Three motor leads, each 2.8 mm in diameter and laid side by side at 2.9 mm pitch, run along the flat face of a drone's arm and need holding down and guarding against knocks and rotor wash. The arm is 20 mm wide. Measured from its pivot, the free stretch lies between a latch opening that ends at 43 mm and a lead slot that begins at 129.5 mm. On some arms the face has a pocket 8 mm wide along its middle, from 80 to 124 mm, which cannot support anything. The cover carries no load but its own hold on the leads, lives outdoors, and is needed 20,000 times a year.

The leads make a flat band 8.6 mm wide and 2.8 mm high. A channel 9 x 2.9 mm inside takes them with little room to flutter.

The section is the same all along, so I have it extruded in PVC and sawn to 72 mm; no mould is needed for each length. The walls are 1 mm thick, which makes it 11 mm wide and 3.9 mm high outside, well within the arm, and about 1.7 g in mass. The outer top edges are bevelled by 0.6 mm.

The legs come down 4.5 to 5.5 mm from the middle, so they land on solid metal beside the 8 mm pocket. They are fixed with double-sided tape, and the cover can be lifted off when a lead has to be changed. The strips under the legs are narrow, so the arm must be clean before taping.

The model, in CadQuery:

```python
"""Wire cover. x runs outward along the arm from the cover's inner end, 52 mm from the arm's pivot; z = 0 lies on the arm's face."""

import cadquery as cq

COVER_L = 72
COVER_W = 11
COVER_H = 3.9
COVER_T = 1


def both_sides(half):
    return [*half, *[(-x, y) for x, y in reversed(half) if x]]


COVER_SECTION = both_sides([(COVER_W / 2 - COVER_T, COVER_H - COVER_T), (COVER_W / 2 - COVER_T, 0), (COVER_W / 2, 0),
                            (COVER_W / 2, COVER_H - 0.6), (COVER_W / 2 - 0.6, COVER_H)])

cover = cq.Workplane("YZ").polyline(COVER_SECTION).close().extrude(COVER_L)

result = cover
```
